Where a robot's cables leave their energy chain, they run sideways before they turn down to the carriage. They need a rigid arm below that run.

- The arm hangs from the underside of a horizontal steel shelf, 8 mm thick. At the arm's place the shelf offers about 70 mm of length, from the screws that hold the chain's end (x 0) to x −71. An M6 thread for the cable clamp goes through the shelf at x 0, 2 mm beside the arm.
- The cables, a bundle about 40 mm wide, run toward −x and turn down just past x −300. The arm must back them up that far.
- Load: 50 N down at the tip, with shocks as the carriage accelerates along x.
- Nothing may rise above the shelf's underside.
- Cable jackets may brush against it.
- Needed: 60 a year, painted together with the shelf.

I set a flat plate on edge. Standing upright it resists the downward load with its full depth, and its straight top edge lies flush under the shelf, where it is welded. The weld keeps 10 mm away from the clamp's thread, so that it doesn't run into it.

The arm is 320 mm long, so it reaches past the point where the cables turn. It is 110 mm deep at the shelf and tapers to 25 mm at the tip, following the bending moment. The highest stress lies about 80 mm from the tip, where the plate is 50 mm deep: 50 × 80 / (8 × 50² / 6) = 1.2 MPa. Strength is no issue; 8 mm S235 is chosen to match the shelf for welding and to stand up to knocks sideways.

Laser cutting gives the outline in one step, without holes or bends. The edges along both faces are broken by 0.25 mm so that they don't cut a jacket. That leaves the corners of the outline sharp across the 8 mm thickness, and the cables turn down over the one at the top of the tip, which could cut them. So both corners at the tip are rounded to a radius of 10 mm; the laser cuts that in the same step. The top edge stays straight as far as x −310, so it still backs the cables up past x −300.

The part in OpenSCAD (millimetres):

```openscad
// Hose arm, drawn lying flat: x as in the brief, y up from the shelf's underside, z across the plate's thickness.

$fn = 96;

EDGE_BREAK = 0.25; // on the edges of both faces
SHELF_T = 8;
TIP_R = 10;
HOSE_ROOT = [[-50, -110], [0, -110], [0, 0]];
HOSE_TIP = [[-320, 0], [-320, -25]]; // the cables turn down over the tip, so its corners are rounded

module outline() {
    hull() {
        offset(r = TIP_R) offset(delta = -TIP_R)
            polygon(concat(HOSE_ROOT, HOSE_TIP));
        polygon(HOSE_ROOT); // keeps the root's corners sharp
    }
}

// A convex plate with the edges of both faces broken
module plate(thickness) {
    hull() {
        translate([0, 0, EDGE_BREAK])
            linear_extrude(thickness - 2 * EDGE_BREAK)
                children();
        linear_extrude(thickness)
            offset(delta = -EDGE_BREAK)
                children();
    }
}

plate(SHELF_T) outline();
```
